The left half of a toy robot's face joins the body to the head and jaw, 200,000 a year, pushed together by children. Places are (out from the middle plane, back, up) in mm from the crank axis. The body's side is flat at 10 out. A 4.2 mm post stands out of it at 5.3 back, 27.7 up, with a grip rib that reaches 2.19 from its axis; a 1.9 mm hole, 3 deep, lies at 14.1 back, 34.5 up. A shoulder block closes the post from 11.5 out. The head rests at 46.1 up, on ribs about 11 out, at 3 to 8 in front of the axis and 12 to 16 behind it. Its socket, 4.9 x 2.9 and 8 deep, is centred 2 out, 0 back. The jaw's socket, 5.5 x 3.1 and 4.2 deep, opens at 18.3 out, 2.7 in front, 33.7 up, its front tipped 20 degrees down. Allow 10 N from the head and 5 N on the jaw.

I make the face a hollow ABS shell with 1.2 mm walls, open at the middle plane, and give it a flat bracket 1.5 mm thick. The bracket lies between the body's side at 10 mm and the shoulder block at 11.5, so the block traps it without a fastener. A 4.38 mm hole takes the post with its rib, and a 1.8 mm peg in the body's hole stops the face from turning.

The head's front rib rests on the shell's top. For the rear one the bracket grows a horn, 4.4 mm wide, up to the same 46.1 mm.

A tongue of 4.8 x 2.8 mm stands 5.6 mm up into the head. A tab of 5.4 x 3 mm reaches out to 22.5 mm, 4.2 mm deep in the jaw. Both are solid, with a rib on each broad side that is 0.04 mm tight, so they hold by friction and pull off again.

The model, in CadQuery:

```python
"""Left face, from the crank axis: X back, Y up, Z out from the middle plane.

NECK_POST and NOSE_PEG are places on the body's case before it leans 48 degrees back; NECK and LUG_PEG are the same places after it.
"""

from math import acos, atan2, cos, degrees, hypot, radians, sin, tan
import cadquery as cq

WALL = 1.2
DRAFT, LEAST_DRAFT = 1, 0.7
SLIP = 0.1
LEAD_IN = 0.3  # lead-in chamfers
GRIP, RIB_D, RIB_LENGTH, RIB_RAMP = 0.04, 1.2, 2.2, 1.2
CASE_LEAN = 48
CASE_SIDE = 10
NECK_POST = (-17, 22.5)
NECK_POST_D = 4.2
NOSE_PEG = (-16.2, 33.6)
PEG_D = 1.8
PEG_LENGTH = 3
TONGUE, TONGUE_X, TONGUE_ROOT = (4.8, 2.8, 6.1), 2, 0.5  # a tab on each face half
FACE_TOP, FACE_FRONT, FACE_SIDE, CHIN_SIDE = 46.1, -11.9, 14, 6.3
VISOR = [(FACE_FRONT, FACE_TOP), (FACE_FRONT, 34.8), (-7.6, 36), (-5.6, 30.6), (0, 31.6), (4.9, 38.3), (4.9, FACE_TOP)]
CHIN = [(FACE_FRONT, 41), (FACE_FRONT, 27.1), (-9, 27.5), (-2, 32), (-2, 41)]
FACE_PLAN, CHIN_BACK = [(FACE_FRONT - 0.3, -1), (FACE_FRONT - 0.3, -5), (8, -5), (8, 17), (-6.4, 17), (-8.3, 12.6)], 0.4
CHIN_DRAFT = 8
LUG_THICK, LUG_ENDS, LUG_ROOT = 1.5, (6.4, 4.4), [(4, 40), (0, 32), (3, 28)]  # the bracket that holds it on the case
JAW_AT = (11.3, 42.4)
JAW_DROOP = 20
JAW_IN = 18.3
JAW_TAB_AT, JAW_TAB, JAW_TAB_ROOT = (-16.1, -3.4), (5.4, 3, 9), 13.5


def polar(radius, angle, origin=(0, 0)):
    return origin[0] + radius * cos(radians(angle)), origin[1] + radius * sin(radians(angle))


def bearing(a, b):
    return degrees(atan2(b[1] - a[1], b[0] - a[0]))


def turned(point, angle, origin=(0, 0)):
    return polar(hypot(*point), bearing((0, 0), point) + angle, origin)


def box(x0, x1, y0, y1):
    return [(x0, y0), (x1, y0), (x1, y1), (x0, y1)]


def shrunk(points, by):
    """The polygon with each side moved inward, counter-clockwise."""
    if sum(a[0] * b[1] - b[0] * a[1] for a, b in zip(points, points[1:] + points[:1])) < 0:
        points = points[::-1]
    moved = []
    for before, corner, after in zip(points[-1:] + points[:-1], points, points[1:] + points[:1]):
        first = bearing(before, corner)
        bend = (bearing(corner, after) - first + 180) % 360 - 180
        moved.append(polar(by / cos(radians(bend / 2)), first + 90 + bend / 2, corner))
    return moved


NECK = turned(NECK_POST, -CASE_LEAN)
LUG_PEG = turned(NOSE_PEG, -CASE_LEAN)
BRACKET = [*LUG_ROOT, NECK, LUG_PEG]
BRACKET_HORN = box(LUG_PEG[0] - LUG_ENDS[1] / 2, LUG_PEG[0] + LUG_ENDS[1] / 2, LUG_PEG[1], FACE_TOP)
BLOCK_X = CASE_SIDE + LUG_THICK


def tiers(points, levels):
    """A ruled loft of one outline through (height, inset) levels."""
    wires = [cq.Wire.makePolygon([cq.Vector(x, y, z) for x, y in shrunk(points, inset)], close=True) for z, inset in levels]
    return cq.Workplane(obj=cq.Solid.makeLoft(wires, True))


def slope(height, draft=DRAFT):
    return abs(height) * tan(radians(draft))


def block(points, height, inset=0, draft=DRAFT):
    """A prism along Z that narrows toward its end."""
    return tiers(points, [(0, inset), (height, inset + slope(height, draft))])


def across(points, inset=0):
    return cq.Workplane("XZ").polyline(shrunk(points, inset)).close().extrude(-60)


def rounds(at, profile):
    """A turned shape along Z, from (diameter, height) rows."""
    points = [(0, profile[0][1]), *((d / 2, z) for d, z in profile), (0, profile[-1][1])]
    return cq.Workplane("XZ").polyline(points).close().revolve(360, (0, 0), (0, 1)).translate((*at, 0))


def tab(plane, long, wide, high, mouth):
    """A drafted oblong with a round rib on each of two opposite faces. They grip just inside the socket's mouth."""
    rows = [(0, 0), (high - LEAD_IN, 0), (high, LEAD_IN)]
    body = tiers(box(-long / 2, long / 2, -wide / 2, wide / 2), [(z, inset + slope(z, LEAST_DRAFT)) for z, inset in rows])
    end = mouth + RIB_LENGTH
    for way in (-1, 1):
        at = (0, way * (wide / 2 + SLIP / 2 + GRIP - RIB_D / 2))
        body = body.union(rounds(at, [(RIB_D, 0), (RIB_D - 2 * slope(end, LEAST_DRAFT), end), (RIB_D / 2, end + RIB_RAMP)]))
    return cq.Workplane(obj=body.val().moved(cq.Location(plane)))


def strap(a, a_d, b, b_d, start, end):
    """Two round ends joined by a tapered bar."""
    line = bearing(a, b)
    spread = degrees(acos((a_d - b_d) / 2 / hypot(b[0] - a[0], b[1] - a[1])))
    return (
        cq.Workplane("XY", origin=(0, 0, start))
        .moveTo(*polar(a_d / 2, line + spread, a))
        .threePointArc(polar(a_d / 2, line + 180, a), polar(a_d / 2, line - spread, a))
        .lineTo(*polar(b_d / 2, line - spread, b))
        .threePointArc(polar(b_d / 2, line, b), polar(b_d / 2, line + spread, b))
        .close()
        .extrude(end - start)
    )


def face_body(inset=0):
    chin_plan = [(y + CHIN_BACK, x) for y, x in FACE_PLAN]
    chin = block(CHIN, CHIN_SIDE - inset, inset, CHIN_DRAFT).intersect(across(chin_plan, inset))
    return block(VISOR, FACE_SIDE - inset, inset).intersect(across(FACE_PLAN, inset)).union(chin)


def make_left_face():
    face = face_body().union(strap(NECK, LUG_ENDS[0], LUG_PEG, LUG_ENDS[1], CASE_SIDE, BLOCK_X))
    for plate in (BRACKET, BRACKET_HORN):
        face = face.union(cq.Workplane("XY", origin=(0, 0, CASE_SIDE)).polyline(plate).close().extrude(LUG_THICK))
    face = face.cut(face_body(WALL))

    neck_d = NECK_POST_D + SLIP + 2 * GRIP
    face = face.cut(rounds(NECK, [(neck_d + 2 * LEAD_IN, CASE_SIDE), (neck_d, CASE_SIDE + LEAD_IN), (neck_d, BLOCK_X)]))

    peg_end = CASE_SIDE - PEG_LENGTH + 0.5
    face = face.union(rounds(LUG_PEG, [(PEG_D, CASE_SIDE), (PEG_D, peg_end + LEAD_IN), (PEG_D - 2 * LEAD_IN, peg_end)]))

    jaw_seat = cq.Plane((*turned(JAW_TAB_AT, JAW_DROOP, JAW_AT), JAW_TAB_ROOT), (*polar(1, JAW_DROOP), 0), (0, 0, 1))
    tongue_seat = cq.Plane((0, FACE_TOP - TONGUE_ROOT, TONGUE_X), (1, 0, 0), (0, 1, 0))
    return face.union(tab(jaw_seat, *JAW_TAB, JAW_IN - JAW_TAB_ROOT)).union(tab(tongue_seat, *TONGUE, TONGUE_ROOT))


result = make_left_face()
```
